Fine focus on this microscope runs through four 3 : 1 gear steps inside a hand knob. We need the small gear of each of the three compound gears.

- It turns freely on a 2.5 mm steel axle.
- It meshes with a 42-tooth wheel: module 0.4, 20°, profile shift −0.3, 2.5 mm wide, 11.2 mm between centres. The ratio is 3 : 1.
- It carries a second such wheel, which drives it and has a plain 4.5 mm bore.

Measured along the axle from the face where the first mesh begins, the carried wheel occupies 3 to 5.5 mm. The next gear on the same axle begins at 6 mm and must turn independently.

A slipping clutch limits the last wheel to 300 N mm, so the teeth see at most 300 / 8.4 = 36 N. Motion is slow, by hand, in grease, at 5 to 40 °C. Quantity: 6,000 a year, three per instrument.

A 42-tooth wheel and a 3 : 1 step call for 14 teeth. Unshifted, 14 teeth of 20° would be undercut. A shift of +0.3 avoids that, and against the wheel's −0.3 it keeps the centres at 11.2 mm.

I turn the blank in brass C360 and hob the teeth. Brass cuts cleanly at this size and runs well on a steel axle. With 36 N at a tooth's tip, the root sees 6 × 36 × 0.9 / (2.5 × 0.66²) = about 180 MPa. Half-hard brass yields near 300 MPa.

The teeth are 3 mm long. Behind them a 4.53 mm hub presses into the wheel's 4.5 mm bore. The tooth roots stand at 4.84 mm, so the wheel stops against the ends of the teeth.

The whole piece is 5.95 mm long, which leaves 0.05 mm before the next gear. The 2.55 mm bore gives 0.05 mm of running play, and the press fit takes part of it.

The model, in CadQuery:

```python
"""Gear pinion."""

import math
import cadquery as cq

SIDES = (-1, 1)


def pressed(d):
    """The shaft of a press fit in a hole of d."""
    return round(d + 0.03 + d / 1000, 2)


def polar(r, degrees):
    return r * math.cos(math.radians(degrees)), r * math.sin(math.radians(degrees))


GEAR_M = 0.4
GEAR_SMALL = 14
GEAR_SHIFT = 0.3
GEAR_STEP = 3
GEAR_HUB = 4.5
FINE_D = 2.5


def tip_d(m, teeth, shift=0):
    return m * (teeth + 2 + 2 * shift)


def hobbed(blank, m, teeth, z0, z1, shift=0):
    """Involute teeth of 20 degrees, with a tenth of the module as backlash."""
    r, involute = m * teeth / 2, lambda a: math.tan(a) - a
    pressure = math.radians(20)
    base, root, tip = r * math.cos(pressure), r - m * (1.25 - shift), r + m * (1.2 + shift)
    gap = m * (math.pi / 2 - 2 * shift * math.tan(pressure) + 0.1) / (2 * r) - involute(pressure)
    flank = lambda q, side: polar(q, side * math.degrees(gap + involute(math.acos(min(1, base / q)))))
    start = max(base, root + 0.1 * m)
    left, right = SIDES
    space = (
        cq.Workplane("XY", origin=(0, 0, z0))
        .moveTo(*flank(start, left))
        .threePointArc(flank(r, left), flank(tip, left))
        .lineTo(tip + m, 0)
        .lineTo(*flank(tip, right))
        .threePointArc(flank(r, right), flank(start, right))
        .lineTo(*flank(root, right))
        .lineTo(*flank(root, left))
        .close()
        .extrude(z1 - z0)
        .val()
    )
    spaces = cq.Workplane("XY").polarArray(0, 0, 360, teeth).eachpoint(lambda loc: space.moved(loc))
    return blank.cut(spaces)


def gear_pinion_blank(edge=0.15):
    height = 2 * GEAR_STEP - 0.05
    return (
        cq.Workplane("XY")
        .circle(tip_d(GEAR_M, GEAR_SMALL, GEAR_SHIFT) / 2)
        .extrude(GEAR_STEP)
        .faces(">Z")
        .edges()
        .chamfer(edge)
        .faces(">Z")
        .workplane()
        .circle(pressed(GEAR_HUB) / 2)
        .extrude(height - GEAR_STEP)
        .faces(">Z")
        .workplane()
        .hole(FINE_D + 0.05)
        .faces("<Z or >Z")
        .edges()
        .chamfer(edge)
    )


result = hobbed(gear_pinion_blank(), GEAR_M, GEAR_SMALL, 0, GEAR_STEP, GEAR_SHIFT)
```
